A lifting cover is needed to carry the heat shield of a crystal furnace. The puller's fork raises it for melting and sets it down for pulling.

The fork is 25 mm thick. It takes a 980 mm step under a 1,100 mm rim and stays there after landing.

Zero is the landing face, a felt ledge out to 990 mm diameter. Inside it the felt rises 20 mm, 938 mm across, and should centre the cover. Outside stands a felt jacket, 992 mm inside and 1,100 mm outside, whose top is at 20 mm. Felt takes at most 0.2 MPa.

The shield hangs in the cover by two stacked flanges, 800 mm across and 12 mm thick each, to finish flush on top. Its neck below them is 685 mm across. It weighs about 50 kg; with the cover, expect 830 N on the felt.

Argon at 20 mbar, silicon monoxide, heat from below. The shield must lift out with no fastener undone. 100 a year.

The fork sets the outside: a 980 mm body, 50 mm high, under a rim 1,100 mm across and 30 mm thick. When the cover has landed, the rim is 30 mm above the jacket, so the 25 mm fork keeps 5 mm of freedom.

The underside is hollowed to 940 mm across and 40 mm deep. What remains is a 20 mm skirt that fits round the raised felt with 1 mm on each side. A 6 mm chamfer inside its lower edge guides it on. The felt then sees 830 N / 42,500 mm² = 0.02 MPa, a tenth of its limit. The hollow leaves 20 mm of space above the felt and takes out weight.

For the shield there is a seat 801 mm across and 24 mm deep, with a 690 mm bore that clears the neck by 2.4 mm. The ledge under the flanges is 16 mm thick, ample for 500 N spread round it.

Graphite stands the heat and can be purified. The cover is turned from a hollow billet.

The model, in build123d:

```python
"""Cover."""

from build123d import *

BODY_D = 1100
STEP_D = 980
STEP_H = 50
PLATE_H = 30
FLANGE_D = 800
PLAY = 1  # on the diameter, between stacked graphite pieces
LEAD = 6  # chamfer that guides a hoisted piece into its seat
LINER_BORE = 940
FLANGE_H = 12
COVER_BORE, SKIRT_H = 690, 40
COVER_H = STEP_H + PLATE_H
UP = (Align.CENTER, Align.CENTER, Align.MIN)

with BuildPart() as cover:
    Cylinder(STEP_D / 2, STEP_H, align=UP)
    with Locations((0, 0, STEP_H)):
        Cylinder(BODY_D / 2, PLATE_H, align=UP)
    with Locations((0, 0, COVER_H)):
        CounterBoreHole(COVER_BORE / 2, (FLANGE_D + PLAY) / 2, 2 * FLANGE_H)
    with Locations(-Plane.XY):
        Hole(LINER_BORE / 2, SKIRT_H)
    chamfer(cover.edges().group_by(Axis.Z)[0].sort_by(SortBy.RADIUS)[0], LEAD)

result = cover.part
```
